In the robot's wrist, a thin steel gear cup drives the inner ring of a roller bearing, and your part joins the two. Zero is the end face of the cup's boss.

The boss is 32 across with a 16 bore and eight 5.5 holes on a 24 circle, the first at 0°. The ring's near face is at 16.2. It has a 20 bore and six 3.4 holes on a 28 circle, the first at 37.5°. A 0.2 mm friction shim goes in each of the two joints. A cable tube, 7.94 across, runs down the middle and must turn with your part.

Torque is 43 N m rated and 120 N m peak, both ways. The space around is 51 across. It's greased and sealed in there. We need 30 a year.

The two bolt circles, 24 and 28, nearly coincide, so screws from one side would run into those from the other. I make all the holes blind: eight M5 from the cup's side and six M3 from the bearing's. The 15.8 mm body leaves about 1.6 mm between the ends of the drillings.

That makes the threads short. The M5 screws engage 5.5 mm, little more than one diameter, and at the peak each joint has to pass 120 / (8 × 0.012) = 1.25 kN per M5 and 120 / (6 × 0.014) = 1.43 kN per M3 by friction. Hence 42CrMo4 steel, which lets the screws be fully tightened.

The part is turned: a 36 mm drum with a 15.96 spigot for the cup and a 19.96 one for the ring, so both run true. The body is 0.4 mm shorter than the gap, for the two shims. An 8.0 bore leaves a thin glue gap round the cable tube.

The part in CadQuery (millimetres):

```python
"""Wrist spool. The end face of the cup's boss, the brief's zero, lies at z = 21.3 here; z points toward the roller bearing."""

import cadquery as cq

SLIP = 0.02  # clearance of a bearing ring that is pushed on by hand
PLAY = 0.04  # clearance of a pilot or a running pin
BOND = 0.1  # glue gap of a tube joint, on the diameter
LEAD_IN = 0.5
PITCH = {3: 0.5, 5: 0.8}  # ISO 261
BEARING = {"MR128": (8, 12, 3.5)}  # ISO 15: bore, outside, width

SPIGOT = 3
SHIM = 0.2  # friction shims, which treble the grip of the screwed faces that carry a joint's torque
HUB_RELIEF = 0.5  # between a hub's floor and its carrier

liner_tube = (7.938, 0.7)  # the stock tube; one that is too large for its bearing is ground down
liner_d = min(liner_tube[0], BEARING["MR128"][0] - SLIP)
liner = round(liner_d + BOND, 1)

cup = (21.3, 32, 4.3, 16, 24)  # length; its boss's outside, thickness, bore and bolt circle
ring = (20, 70, 12, 28, 57, 6)  # crossed roller bearing: bore, outside, width, inner and outer bolt circles, holes in each
ring_m, cup_m = 3, 5  # threads of the bearing and the cup
cup_screw, hub_screw = 14, 22  # lengths of the screws
clamp_t = 4  # of the ring under the heads of the cup's screws
spool_t = 16.2
floor_t = 5  # of the hub, which takes the link's side load to the bearing

seat = cup[0] + spool_t
face = seat + ring[2]
floor = face + HUB_RELIEF + floor_t


def drill(body, seats, pattern, d, top, bottom):
    """Holes along each seat's axis, between two heights above it."""
    holes = cq.Workplane(seats).workplane(offset=bottom).polarArray(*pattern).circle(d / 2).extrude(top - bottom)
    return body.cut(holes)


def tap(body, seats, pattern, m, length, grip):
    """Threads for a pattern: blind, with room for the tap and its drill.

    The seats lie under the screws' heads, with z pointing out of the work; grip is the clamped length.
    """
    pitch = PITCH[m]
    body = drill(body, seats, pattern, m, 0.5 - grip, -length - 1.6 * pitch)
    return drill(body, seats, pattern, round(m - pitch + 0.01, 1), -length, -length - 3.4 * pitch)


d, low, high = ring[3] + 2 * ring_m + 2, cup[3] - PLAY, ring[0] - PLAY
foot, top = cup[0] + SHIM, seat - SHIM

# The metal's square outside edges are broken
flange = cq.Workplane("XY", origin=(0, 0, foot)).circle(d / 2).extrude(top - foot).edges("%CIRCLE").chamfer(LEAD_IN)
low_pilot = cq.Workplane("XY", origin=(0, 0, foot - SPIGOT)).circle(low / 2).extrude(SPIGOT + 1)
high_pilot = cq.Workplane("XY", origin=(0, 0, top - 1)).circle(high / 2).extrude(seat + 2 - top + 1)
bore = cq.Workplane("XY", origin=(0, 0, foot - SPIGOT - 1)).circle(liner / 2).extrude(seat + 2 - foot + SPIGOT + 2)
piece = flange.union(low_pilot).union(high_pilot).cut(bore)
piece = piece.faces("<Z or >Z").edges().chamfer(LEAD_IN)

grip = cup[2] + clamp_t
cup_seats = cq.Plane(origin=(0, 0, cup[0] - grip), xDir=(1, 0, 0), normal=(0, 0, -1))
piece = tap(piece, cup_seats, (cup[4] / 2, 0, 360, 8), cup_m, cup_screw, grip)

hub_seats = cq.Plane(origin=(0, 0, floor), xDir=(1, 0, 0), normal=(0, 0, 1))
piece = tap(piece, hub_seats, (ring[3] / 2, 37.5, 360, ring[5]), ring_m, hub_screw, floor - seat)

result = piece
```
